Inside a tester's tube, a 1.2 mm circuit board needs support from below against a 50 N thumb press. Measure from the board's rear edge and underside. The tube's floor lies 5.5 mm down at the rear and falls away forward at 0.5°; the bore is 20.8 mm wide with 3.2 mm corners. A 6 x 6 mm push switch sits on top of the board, centred at 14.6 mm. Soldered leads stand 1.2 mm out below: at 2.6 mm, 5.3 mm either side of the middle, and at 27.1 and 39.6 mm, 1.27 mm either side. Ahead of the tube the board carries a sensor 5.2 mm wide, whose leads hang 2.5 mm below the board from 71 mm on. The part enters from the front once the board lies in the tube up to 3.5 mm low, and must bring it to height. A pillar closes the rear, and a nose closes the front 56.1 mm ahead. Yearly need: 50,000.

Two rails on a floor plate do the work, in ABS, injection moulded in two plates parted along the underside.

The rails stand 3.8 mm either side of the middle, between the lamp leads at 1.27 mm and the rear tails at 5.3 mm. That is just outside the switch, so the board spans 7.6 mm between the rails' centres. Under 50 N, a 6 mm strip of it sees 6 x (50 x 7.6 / 4) / (6 x 1.2²) = 66 MPa, well within glass-epoxy board. Each rail, 1.3 mm thick at its foot, carries 25 N.

At the rear the rails slope down at 25°, starting 9 mm from the board's edge. This ramp slips under the low board and lifts it as the part slides in; the full height is reached before the switch. With the board 3.5 mm low, the sensor's leads hang 6 mm down, 1.1 mm below the plate's top there, so the board's front end is first lifted 2 mm by hand; the sensor then passes between the rails.

The floor plate is 14 mm wide and 1.2 mm thick, and follows the bore's 0.5° slope, so it lies flat on the tube. At 56.1 mm long it fills the room between pillar and nose and needs no fastening.

The model, in FreeCAD:

```python
"""Board carrier. X runs forward, with the board's rear edge at X = 77.9 and its underside at Z = 0."""

import math

import FreeCAD as App
import Part
from FreeCAD import Vector

DRAFT = 0.5
WALL = 1.2
COLLAR_X = 130
BAY_H = 11
LAP = 4
BOARD_PLAY = 0.2
CARRIER_W, RAIL_Y, RAIL_T, RAMP_X, RAMP = 14, 3.8, 1.3, 87, 25
CELL_L = 44.3
SPRING_L = 5
STRIP = 0.4
PIP_H = 0.5
LINK_X = 27.3
BOARD_Z = 0
POST_X = LINK_X + STRIP + PIP_H + CELL_L + SPRING_L
BOARD_X = POST_X + STRIP
BAY_END = BOARD_X - BOARD_PLAY
BODY_END = COLLAR_X + LAP

middle, length = (BOARD_X + BODY_END) / 2, BODY_END - BOARD_X
rail_z = 0.3 - BAY_H / 2


def rounded_rect(size_x, size_y, radius, z):
    """Wire of a rectangle with round corners, centred on the Z axis."""
    x, y = size_x / 2 - radius, size_y / 2 - radius
    arcs = [
        Part.makeCircle(radius, Vector(cx, cy, z), Vector(0, 0, 1), start, start + 90)
        for cx, cy, start in [(x, y, 0), (-x, y, 90), (-x, -y, 180), (x, -y, 270)]
    ]
    edges = []
    for arc, following in zip(arcs, arcs[1:] + arcs[:1]):
        edges += [arc, Part.makeLine(arc.Vertexes[-1].Point, following.Vertexes[0].Point)]
    return Part.Wire(edges)


def tapered_block(size_x, size_y, radius, height, taper):
    """Block with round corners that stands on Z = 0 and narrows upwards."""
    inset = height * math.tan(math.radians(taper))
    bottom = rounded_rect(size_x, size_y, radius, 0)
    top = rounded_rect(size_x - 2 * inset, size_y - 2 * inset, radius - inset, height)
    return Part.makeLoft([bottom, top], True, True)


# Two rails that carry the board
rail = tapered_block(length - 1, RAIL_T, 0.5, BOARD_Z - rail_z, 1)
rails = rail.translated(Vector(middle, RAIL_Y, rail_z)).fuse(
    rail.translated(Vector(middle, -RAIL_Y, rail_z))
)

# Ramp at the rear end of the rails
run = 20
rise = run * math.tan(math.radians(RAMP))
profile = Part.makePolygon([
    Vector(RAMP_X + run, -CARRIER_W, BOARD_Z + rise),
    Vector(RAMP_X - run, -CARRIER_W, BOARD_Z - rise),
    Vector(RAMP_X - run, -CARRIER_W, BOARD_Z + rise),
    Vector(RAMP_X + run, -CARRIER_W, BOARD_Z + rise),
])
ramp = Part.Face(profile).extrude(Vector(0, 2 * CARRIER_W, 0))

# Floor plate, tilted to follow the draft of the bore
floor = tapered_block(length, CARRIER_W, 2, WALL, 1)
floor.translate(Vector(middle, 0, -BAY_H / 2))
floor.rotate(Vector(BAY_END, 0, -BAY_H / 2), Vector(0, 1, 0), DRAFT)

result = rails.cut(ramp).fuse(floor)
Part.show(result)
```
